- Needed: 50,000 a year, for a hand pipe cutter used in the wet.
- The part is the finger-side lever. It carries the blade and turns on the pivot between two cheeks 14.7 mm apart, less their paint.
- Datum: pivot at (0, 0), tail toward +X, palm-side lever toward +Y. Sizes in mm.
- Pivot pin: 5.95.
- Blade: 1.5 × 22, centred on the pivot, tilted 5°, reaching 16 behind it. Two M3×12 countersunk screws at (−11.3, 2.7) and (10.8, 0) along the blade's own axes.
- Closing stop: a post on the other lever, met at (81, 16.5).
- Opening stop: a wall 14.3 from the pivot, square to a line at 102° from +X toward +Y.
- Spring: 1.3 wire foot at (22, −2.6); coil 4.5 wide.
- Latch: 1.2 wire bail, hinged at (134.3, 5.5), about 39 long and 11 wide at its knees, which are sprung outward. It is to fold away toward the pivot, or swing 40° past square toward the tail, and stay there.
- Loads: 300 N from the fingers at X 120; 900 N on the blade 40 ahead of the pivot.

The 900 N on the blade must reach the grip without relying on two small screws alone. The head is therefore slit 1.6 mm wide under a roof, and the blade's back bears on that roof. The screws clamp: they pass clear through the near half and thread into the far half.

A380 die casting forms the head, the tapered stop post and the pockets together; bores, threads and slit are machined afterwards. A cast pocket takes the blade's rear corner, so the saw can stop short and leave a wall that ties the halves.

The handle is 14 mm wide, which leaves 0.7 mm between the cheeks for paint and play. A 6.4 mm groove takes the spring. A 10.6 mm pocket takes the folded latch and squeezes its 11 mm knees, so that it stays put, with a rib that keeps the wire proud for a finger. The pocket's thin walls are the weak section: 300 N × 28 mm / 90 mm³ = 93 MPa.

The model, in CadQuery:

```python
"""Blade handle."""

from math import cos, radians, sin, tan

import cadquery as cq

PIVOT_D = 6
DRAFT = 1.5
CORE_R = 0.8
MOUTH = 40
GROOVE_W, WIRE_HOLE_D = 6.4, 1.5  # the spring's groove in both handles, and the holes for the ends of spring and latch
SLOT_W = 2.6
GRIP_W, GRIP_CROWN, GRIP_EDGE_R, GRIP_TAIL, HEAD_FOOT = 14, 0.8, 0.8, 140.5, -12.8
STOP_FLAT, STOP_ANGLE, STOP_ENDS = 14.3, 102, (-1.5, 9.5)  # the cast flat on the head that ends the opening
HEAD = [(-19.6, 0, 17), (-12.2, HEAD_FOOT, 3), (13.5, HEAD_FOOT, 20), (33, -4, 30), (52, -2.2, 30)]
BACK = [(GRIP_TAIL - 0.5, -3.4, 2), (GRIP_TAIL, 11.6, 2.5), (4.5, 12.3, 8)]
FINGERS, FINGER_START, FINGER_PITCH, CREST, HOLLOW = 4, 63, 20, -2.4, -0.2
POST_X, POST_TOP, POST_D, POST_TAPER, POST_EDGE_R = 81, 16.5, 3.8, 6, 0.3
RECESS_AT, RECESS_L, RECESS_W, RECESS_DEPTH, RECESS_DRAFT = [(1.5, 7.7), (0.8, -7.2)], 24, 5, 4, 6  # core out the head
SAW_D, SAW_W, SAW_END = 70, 1.6, -2  # the blade's slit; the blade's back bears on its roof, which ends at SAW_END
HEEL_POCKET = [(-4, MOUTH, 0), (-3.1, 7, 1), (14, 7, 1), (14.9, MOUTH, 0)]  # takes the blade's rear corner, so that the saw stops short
GRIP_GROOVE = [(16.5, MOUTH, 0), (17.7, -7, 1.5), (24, -4.2, 3), (34, -2.1, 10), (60, 1.2, 10), (POST_X - 3, 3, 1.5), (POST_X - 2, MOUTH, 0)]
SPRING_HOLE_DEPTH = 12.9  # from the far face, blind in the near wall
LATCH_POCKET_W, LATCH_FLOOR, NOTCH_DEPTH = 10.6, 2.4, 0.3
REST = [(95.5, LATCH_FLOOR, 1), (95.8, 7.1, 1), (99.2, 7.1, 1), (99.5, LATCH_FLOOR, 1)]  # a rib that keeps the folded latch 3 proud, for a finger
LATCH_POCKET = [(POST_X + 2, MOUTH, 0), (POST_X + 3, LATCH_FLOOR, 1.5), *REST, (135, LATCH_FLOOR, 1), (145, MOUTH, 0)]
NOTCH = [(134.4, MOUTH, 0), (135.2, 7.5, 0.9), (143, 13.3, 1), (144, MOUTH, 0)]  # swung back, the latch springs into it and lies on its floor
BLADE_H = 22
BLADE_ANGLE = 5
SCREWS = [(-11.3, 2.7), (10.8, 0)]
SCREW_D = 3
SCREW_HEAD_D = 6.72
SCREW_SUNK = 0.6
SINK_D, CLEARANCE_D = 6.9, 3.4  # both are cast; the hole widens from the slit outward
GRIP_SEAT = (22, -2.6)
LATCH_AT = (134.3, 5.5)


def turned(point, angle):
    x, y = point
    a = radians(angle)
    return (x * cos(a) - y * sin(a), x * sin(a) + y * cos(a))


def outline(corners):
    """A polygon with a radius at each corner."""
    points = [cq.Vector(x, y, 0) for x, y, _ in corners]
    path = cq.Workplane("XY")
    for i, (_, _, radius) in enumerate(corners):
        at = points[i]
        back = (points[i - 1] - at).normalized()
        ahead = (points[(i + 1) % len(points)] - at).normalized()
        half = back.getAngle(ahead) / 2
        start = at + back * (radius / tan(half))
        path = path.lineTo(start.x, start.y) if i else path.moveTo(start.x, start.y)
        if radius:
            middle = at + (back + ahead).normalized() * (radius / sin(half) - radius)
            end = at + ahead * (radius / tan(half))
            path = path.threePointArc((middle.x, middle.y), (end.x, end.y))
    return path.close()


def crowned(rim, width, crown, edge_r):
    """A slab whose rim is crowned about the parting plane, with rounded edges."""
    side = rim.offset2D(-crown, "intersection")[0]
    slab = cq.Solid.makeLoft([
        side.moved(cq.Location((0, 0, -width / 2))),
        rim,
        side.moved(cq.Location((0, 0, width / 2))),
    ])
    return cq.Workplane(obj=slab).faces("|Z").edges().fillet(edge_r)


def core(corners, width, level):
    """A cored channel, as wide as given at y = level and wider toward its mouth."""
    low, high = -10, MOUTH + 10
    at_low, at_high = [width / 2 + (y - level) * tan(radians(DRAFT)) for y in (low, high)]
    wedge = (
        cq.Workplane("YZ")
        .polyline([(low, -at_low), (high, -at_high), (high, at_high), (low, at_low)])
        .close()
        .extrude(200, both=True)
    )
    return (
        outline(corners)
        .extrude(width, both=True)
        .intersect(wedge)
        .faces("<Z or >Z")
        .edges()
        .filter(lambda e: e.Center().y < MOUTH - 1)
        .fillet(CORE_R)
    )


SAW_Y = (BLADE_H - SAW_D) / 2
SCREW_AT = [turned(at, BLADE_ANGLE) for at in SCREWS]


def grip_channels():
    """Pockets for the blade's heel, the spring and the folded latch; the post stands on the wall between the last two."""
    return (
        core(LATCH_POCKET, LATCH_POCKET_W, LATCH_AT[1])
        .union(core(NOTCH, LATCH_POCKET_W + 2 * NOTCH_DEPTH, LATCH_AT[1]))
        .union(core(GRIP_GROOVE, GROOVE_W, GRIP_SEAT[1]))
        .union(core(HEEL_POCKET, SLOT_W, BLADE_H / 2))
    )


def head_cores():
    """Recesses in both faces of the head; the screws' clearance holes and countersinks in the near one."""
    recesses = (
        cq.Workplane("XY", origin=(0, 0, -GRIP_W / 2))
        .pushPoints(RECESS_AT)
        .slot2D(RECESS_L, RECESS_W)
        .extrude(RECESS_DEPTH, taper=RECESS_DRAFT)
        .faces(">Z")
        .edges()
        .fillet(CORE_R)
        .mirror("XY", union=True)
    )
    clearance = (
        cq.Workplane("XY")
        .pushPoints(SCREW_AT)
        .circle(CLEARANCE_D / 2)
        .extrude(GRIP_W / 2, taper=-DRAFT)
    )
    cores = recesses.union(clearance)
    rim = GRIP_W / 2 - SCREW_SUNK + (SINK_D - SCREW_HEAD_D) / 2
    sink = (
        cq.Workplane("XZ")
        .polyline([
            (0, rim - SINK_D / 2),
            (SINK_D / 2, rim),
            (SINK_D / 2, rim + SCREW_SUNK),
            (0, rim + SCREW_SUNK),
        ])
        .close()
        .revolve(360, (0, 0, 0), (0, 1, 0))
    )
    for x, y in SCREW_AT:
        cores = cores.union(sink.translate((x, y, 0)))
    return cores


def grip_casting():
    scallops = [corner for i in range(FINGERS) for corner in (
        (FINGER_START + i * FINGER_PITCH, CREST, 6), (FINGER_START + (i + 0.45) * FINGER_PITCH, HOLLOW, 16))]
    stop = [(*turned((STOP_FLAT, end), STOP_ANGLE), 3) for end in STOP_ENDS]
    post = (
        cq.Workplane("XZ", origin=(POST_X, POST_TOP, 0))
        .circle(POST_D / 2)
        .extrude(5, taper=-POST_TAPER)
        .faces(">Y")
        .edges()
        .fillet(POST_EDGE_R)
    )
    return (
        crowned(outline([*HEAD, *scallops, *BACK, *stop]).val(), GRIP_W, GRIP_CROWN, GRIP_EDGE_R)
        .union(post)
        .cut(grip_channels())
        .cut(head_cores())
    )


saw_slit = (
    cq.Workplane("XY")
    .center(SAW_END - SAW_D / 2, SAW_Y)
    .slot2D(2 * SAW_D, SAW_D)
    .extrude(SAW_W / 2, both=True)
    .rotate((0, 0, 0), (0, 0, 1), BLADE_ANGLE)
)
pivot_hole = cq.Workplane("XY").circle(PIVOT_D / 2).extrude(GRIP_W, both=True)
screw_holes = cq.Workplane("XY").pushPoints(SCREW_AT).circle(SCREW_D / 2).extrude(GRIP_W, both=True)
latch_hole = cq.Workplane("XY").pushPoints([LATCH_AT]).circle(WIRE_HOLE_D / 2).extrude(GRIP_W, both=True)
spring_hole = (
    cq.Workplane("XY", origin=(*GRIP_SEAT, SPRING_HOLE_DEPTH - GRIP_W / 2))
    .circle(WIRE_HOLE_D / 2)
    .extrude(-GRIP_W)
)

result = (
    grip_casting()
    .cut(saw_slit)
    .cut(pivot_hole)
    .cut(screw_holes)
    .cut(latch_hole)
    .cut(spring_hole)
)
```
